Insulate the mill's cold tray from below and the sides: -50 °C inside, 25 °C outside. Heights are from the tray floor's underside, other sizes from the tray's axis, in mm.

The deck's underside is at +35; its front flange stands 181 forward, and the nuts on its inner face reach to 179. A cooling coil reaches 156 to each side, from +3 to +23. Its 8 mm tails leave rearward at x ±152, the left one at +7 and the right one at +19; behind the jacket they get lagging 34 across. The tray's rim is 344 square at +30, with nuts and studs down to +25.

Under the floor hangs a ring, 214 across and 12 high, with a 178 bore. It comes loose when the diaphragm is changed and must not fall. The diaphragm pumps air through the bore. A drip pan's flange, radius 121 to 134, is bonded on at -28, and this air must escape above it. A probe, 12 across, passes at (-120, -120).

It is fitted from below. Tools: 4,000 euros at most. 300 a year.

The deck's front flange leaves 25 mm beside the coil. The jacket is 356 mm square, which gives walls of about 20 mm and 3 mm of room for fitting, but only 1 mm at the flange's nuts. At 0.025 W/mK, 20 mm lets in 0.025 x 75 / 0.02 = 94 W per square metre. The floor is 24 mm thick. Beside the tray's rim the wall thins to about 5 mm.

It is moulded in one piece from rigid polyurethane foam, which fills the steps round coil and rim without joints. All upright faces have draft, 1.5 degrees on the walls, so a simple mould releases it.

Two slots 16 mm wide, open at the top, let the jacket slide up past the coil's tails. Left open round the tails, they would let damp air in to freeze on the coil and on a bare ring of each tail: square ends of lagging stand about 6 mm off the jacket's rounded corners, and the left one's lagging also ends at +24, 11 mm below the slot's top. So each slot gets a plug of soft closed-cell foam once the pipes are brazed, before the lagging goes on. It is 18 mm wide, to be squeezed into the slot, 36 mm high and 24 mm deep, slit to slip over the tail and again at +30 for the tray's rim, and is trimmed flush with the rounded corner. The lagging's designer is asked to cut its ends to fit these corners, which takes up to 23 mm more length on the outer side. A pocket surrounds the loose ring, with a ledge 3 mm below it: the ring drops onto the ledge and can be screwed up again from above. Under it 9 mm of foam remain.

Six pads 4 mm high carry the drip pan, and the diaphragm's air escapes between them.

The model, in CadQuery:

```python
"""Tray jacket.

z = 0 is the jacket's underside, from which the pads hang, 24 mm below the tray floor's underside.
The heights whose names end in _Z and those in DRIP count from the bench under the mill.
"""

import math

import cadquery as cq

SIDES = (-1, 1)
FRAME_T = 2
DECK_Z = 320
TRAY, TRAY_R, TRAY_T, FLOOR_T, FLOOR_Z = 296, 20, 1, 2, 285
RIM = 344
RIM_GAP = 4
RIM_Z = DECK_Z - FRAME_T - RIM_GAP - TRAY_T
UNDER_Z = FLOOR_Z - FLOOR_T
MOUTH = 178
CLAMP_RIM = (209, 214)
CLAMP_T = 12
JACKET, JACKET_H, FOAM_DRAFT = 356, 59, 1.5
JACKET_Z = DECK_Z - FRAME_T - JACKET_H
DRIP = [(11, 260), (23, 248), (98, 245), (118, 245), (121, 253), (134, 253)]  # the drip pan's underside as (radius, z)
DRIP_T = 2
DRIP_PADS = 130
PIPE = 8
COIL_X = TRAY / 2 + PIPE / 2 + 0.05
TRAY_SENSOR = (-120, -120)


def inset(floor):
    return (JACKET_H - floor) * math.tan(math.radians(FOAM_DRAFT))


def tub(size, floor):
    r = TRAY_R + (size - TRAY) / 2
    low = size - 2 * inset(floor)
    bottom = cq.Sketch().rect(low, low).vertices().fillet(r - inset(floor))
    top = cq.Sketch().rect(size, size).vertices().fillet(r)
    return (
        cq.Workplane("XY", origin=(0, 0, floor))
        .placeSketch(bottom, top.moved(cq.Location(cq.Vector(0, 0, JACKET_H - floor))))
        .loft()
    )


floor = UNDER_Z - JACKET_Z
jacket = (
    tub(JACKET, 0)
    .cut(tub(2 * COIL_X + PIPE + 2.4, floor))  # room for the coil
    .cut(tub(RIM + 1.5, RIM_Z - 7 - JACKET_Z))  # room for rim and nuts
)
for side in SIDES:  # ways out for the coil's tails, plugged with soft foam once these are brazed
    jacket = jacket.cut(
        cq.Workplane("XY", origin=(side * (COIL_X - 1), TRAY / 2, floor))
        .rect(PIPE + 8 - 2 * inset(floor), 70 - 2 * inset(floor))
        .workplane(offset=JACKET_H - floor)
        .rect(PIPE + 8, 70)
        .loft(ruled=True)
    )

ledge = floor - CLAMP_T - 3  # it lags the clamp ring, which drops on it when the diaphragm is changed
for place, r in (((0, 0, ledge), CLAMP_RIM[1] / 2 + 1), ((0, 0, 0), MOUTH / 2), ((*TRAY_SENSOR, 0), 7)):
    jacket = jacket.cut(cq.Workplane(obj=cq.Solid.makeCone(r, r + 1, floor, pnt=cq.Vector(*place))))

# the diaphragm breathes between these pads
pad_h = JACKET_Z - DRIP[-1][1] - DRIP_T
pad = cq.Solid.makeCone(11, 12, pad_h, pnt=cq.Vector(0, 0, -pad_h))
pads = cq.Workplane("XY").polarArray(DRIP_PADS, 0, 360, 6).eachpoint(lambda loc: pad.moved(loc))

result = jacket.union(pads)
```
